Splash water must not enter a drone's camera housing between its rear rim and its cover. You design the seal; 60 a year.

The rim is a 1.6 mm wall, 56 x 52 mm outside with corners cut at 3 mm. The cover is 55.4 x 52 mm. When screwed down, it rests on four pips in the housing and stays 1 mm off the rim. The pips are 4.6 mm across and lie at ±22.5 mm across and ±20.5 mm up from the centre.

In the middle of the cover sits a cable grommet about 9 mm across, with a small plug behind it, and both need free space. The seal stays with the cover when this is taken off for service. The screws are small and go into plastic, so the seal must yield easily.

A soft seal suits small screws in plastic, so I choose closed-cell foam, 1.5 mm thick. The pips stop the cover at 1 mm, which squeezes the foam by a third every time.

A laser cuts it from sheet without a tool. The outline is the cover's own, 55.4 x 52 mm, so it is easy to line up when it is stuck on.

The opening is a plain 40 mm circle. It leaves the grommet and plug free, and the band is still 6 mm wide at its narrowest. The rim is only 1.6 mm thick, so a gasket stuck on slightly askew still seals.

The pips pass through 4.8 mm holes, 0.2 mm larger than they are, with at least 2.8 mm of foam outside them. The line of the seal therefore runs unbroken round each screw.

The part in CadQuery (millimetres):

```python
"""Camera gasket."""

import cadquery as cq

CHEEK_X = 28
CAMERA_HALF = 26
CAMERA_SCREWS = (45, 41)
GASKET_T = 1.5
PIP_D = 4.6


def mirrored(half):
    """The closed outline of which this is the half at +x."""
    return [*half, *[(-x, y) for x, y in half[::-1] if x]]


def camera_cover(screw_hole, lead_hole, thickness):
    return (
        cq.Workplane("XY")
        .polyline(mirrored([(CHEEK_X - 3.3, -CAMERA_HALF), (CHEEK_X - 0.3, 3 - CAMERA_HALF), (CHEEK_X - 0.3, CAMERA_HALF - 3), (CHEEK_X - 3.3, CAMERA_HALF)]))
        .close()
        .rarray(*CAMERA_SCREWS, 2, 2)
        .circle(screw_hole / 2)
        .pushPoints([(0, 0)])
        .circle(lead_hole / 2)
        .extrude(thickness)
    )


gasket = camera_cover(PIP_D + 0.2, 40, GASKET_T)

result = gasket
```
